Twelve cans at a time ride past loading, test and sorting stations on this rotating carrier, 20 of which are built a year. It sits on a hub 76.2 mm across with a 30 mm spigot 4 mm high, a 6 mm dowel at 27 mm radius and, at 45 degrees to it, four M5 screws on the same radius. Every 30 degrees from the dowel, at 218 mm radius, it receives a static-dissipative insert 8 mm long (10 mm body, 12.5 x 3 mm flange), which must be earthed through it, and a cover 68 x 30 mm with M3 screws on 46 x 16 and 22 x 18 mm, long side along the rim. A nozzle presses on each can with 2 N, and a 30 degree step takes 0.5 s.

The covers' outer corners reach 235 mm from the centre, so the disc needs at least 470 mm. I make it 480 mm, which leaves 5 mm of rim outside those corners.

It starts and stops at every can, so inertia counts. In 6061-T6, 8 mm thick, it weighs 3.9 kg and has ½mr² = 0.11 kg m²; steel would nearly triple that. The thickness also matches the inserts' length.

Under the nozzle's 2 N, a strip no wider than one cover would bend by FL³/3EI = 0.02 mm over the 180 mm from the hub. The full disc bends less.

Each nest is a 10 mm press seat with a 13 mm recess 3 mm deep for the flange, and eight M3 threads. I mill all twelve in one clamping with the 30 mm bore and the dowel hole, so their pitch follows the machine. Insert seats and countersinks stay free of anodising, so that charge can drain to the hub. The M5 heads are countersunk flush.

CAD program (FreeCAD, mm):

```python
"""Disc."""

import math
import FreeCAD as App
import Part
from FreeCAD import Vector

CLEARANCE = {2: 2.4, 2.5: 2.9, 3: 3.4, 4: 4.5, 5: 5.5, 6: 6.6}
COUNTERSINK = {3: 6.8, 5: 11.3, 6: 13.5}
LEAD_IN = 0.4


def grid(dx, dy, x=0, y=0):
    """The corners of a dx by dy rectangle about x, y."""
    return [(x + i * dx / 2, y + j * dy / 2) for i in (-1, 1) for j in (-1, 1)]


def ring(count, radius, start=0):
    turns = [math.radians(start + i * 360 / count) for i in range(count)]
    return [(radius * math.cos(a), radius * math.sin(a)) for a in turns]


def spots(level, points):
    """Places on the face that looks up at `level`; the points give the other two coordinates."""
    return [Vector(x, y, level) for x, y in points]


DISC_D = 480
DISC_T = 8
STATIONS = 12
NEST_RADIUS = 218
NEST_HOLES = grid(46, 16) + grid(22, 18)
INSERT_D = 10
INSERT_FLANGE_D = 12.5
INSERT_FLANGE_T = 3
SPIGOT_D = 30
HUB_BOLTS = ring(4, 27, 45)
HUB_DOWEL = [(27, 0)]
HUB_DOWEL_D = 6
NESTS = [
    App.Placement(Vector(0, 0, 0), App.Rotation(Vector(0, 0, 1), i * 360 / STATIONS))
    * App.Placement(Vector(0, -NEST_RADIUS, DISC_T), App.Rotation())
    for i in range(STATIONS)
]


def within(frames, places):
    return [frame.multVec(place) for frame in frames for place in places]


def drilled(shape, places, d, depth):
    return shape.cut([Part.makeCylinder(d / 2, depth, p - Vector(0, 0, depth)) for p in places])


def coned(shape, places, mouth, throat):
    depth = (mouth - throat) / 2
    return shape.cut([Part.makeCone(throat / 2, mouth / 2, depth, p - Vector(0, 0, depth)) for p in places])


def bored(shape, places, d, depth):
    """A seat with its lead-in."""
    shape = drilled(shape, places, d, depth)
    return coned(shape, places, d + 2 * LEAD_IN, d)


def countersunk(shape, places, d, thickness):
    shape = drilled(shape, places, CLEARANCE[d], thickness)
    return coned(shape, places, COUNTERSINK[d], CLEARANCE[d])


def make_disc():
    disc = Part.makeCylinder(DISC_D / 2, DISC_T)
    disc = bored(disc, spots(DISC_T, [(0, 0)]), SPIGOT_D, DISC_T)
    disc = countersunk(disc, spots(DISC_T, HUB_BOLTS), 5, DISC_T)
    disc = bored(disc, spots(DISC_T, HUB_DOWEL), HUB_DOWEL_D, DISC_T)
    centres = [nest.Base for nest in NESTS]
    disc = drilled(disc, centres, INSERT_D, DISC_T)
    disc = drilled(disc, centres, INSERT_FLANGE_D + 0.5, INSERT_FLANGE_T)
    disc = drilled(disc, within(NESTS, spots(0, NEST_HOLES)), 3, DISC_T)
    return disc


result = make_disc()
Part.show(result)
```
